A test rover's wheel is clamped to its hub by six M4 cap screws on a 36 mm circle, which pass through the wheel's 5 mm aluminium disc into the hub. The part wanted lies under the screw heads: it spreads their force on the disc, whose flat centre is 74 mm across, and keeps sand out of the hub's open shaft bore. From the disc's outer face the hub's 20 mm pilot stands 3 mm proud, and the end of the 8 mm motor shaft in its bore 3.5 mm; the joint passes 10 N m, wheels are changed often in abrasive dust, and eight pieces are needed a year.

Six washers would spread the force, but they would leave the shaft bore open and get lost in the sand. One turned disc of 6061 does both jobs. At 62 mm it stays inside the wheel's 74 mm flat.

A recess in the back, 20.1 mm wide and 4 mm deep, clears the pilot by 1 mm and the shaft's end by 0.5 mm, so the cap bears on the disc and not on the hub or the shaft. The thickness of 10 mm allows counterbores 4.5 mm deep. They sink the 4 mm screw heads by 0.5 mm and leave 5.5 mm of metal under them. The outer edge is rounded at 6 mm, so stones slide off, and 3 mm of flat face remains outside the counterbores.

The part in CadQuery (millimetres):

```python
"""Hub cap."""

import cadquery as cq

CLEAR = {2: 2.4, 2.5: 2.7, 3: 3.4, 4: 4.5, 5: 5.5, 6: 6.6}
LEAD = 0.5  # lead-in chamfer
PILOT, HUB_BOLTS, HUB_BOLT_R = 20, 6, 18
HUB_CAP_D, HUB_CAP_T, HUB_CAP_SEAT = 62, 10, 5.5

HUB_CAP = [(0, 4), (PILOT / 2 + 0.05, 4), (PILOT / 2 + 0.05, 0), (HUB_CAP_D / 2, 0), (HUB_CAP_D / 2, HUB_CAP_T), (0, HUB_CAP_T)]

part = (
    cq.Workplane("XZ")
    .polyline(HUB_CAP)
    .close()
    .revolve(360, (0, 0), (0, 1))
    .faces(">Z")
    .edges()
    .fillet(6)
    .faces("<Z")
    .edges()
    .chamfer(LEAD)
)

result = (
    part.faces(">Z")
    .workplane(origin=(0, 0, HUB_CAP_T))
    .polarArray(HUB_BOLT_R, 0, 360, HUB_BOLTS)
    .cboreHole(CLEAR[4], 8, HUB_CAP_T - HUB_CAP_SEAT)
)
```
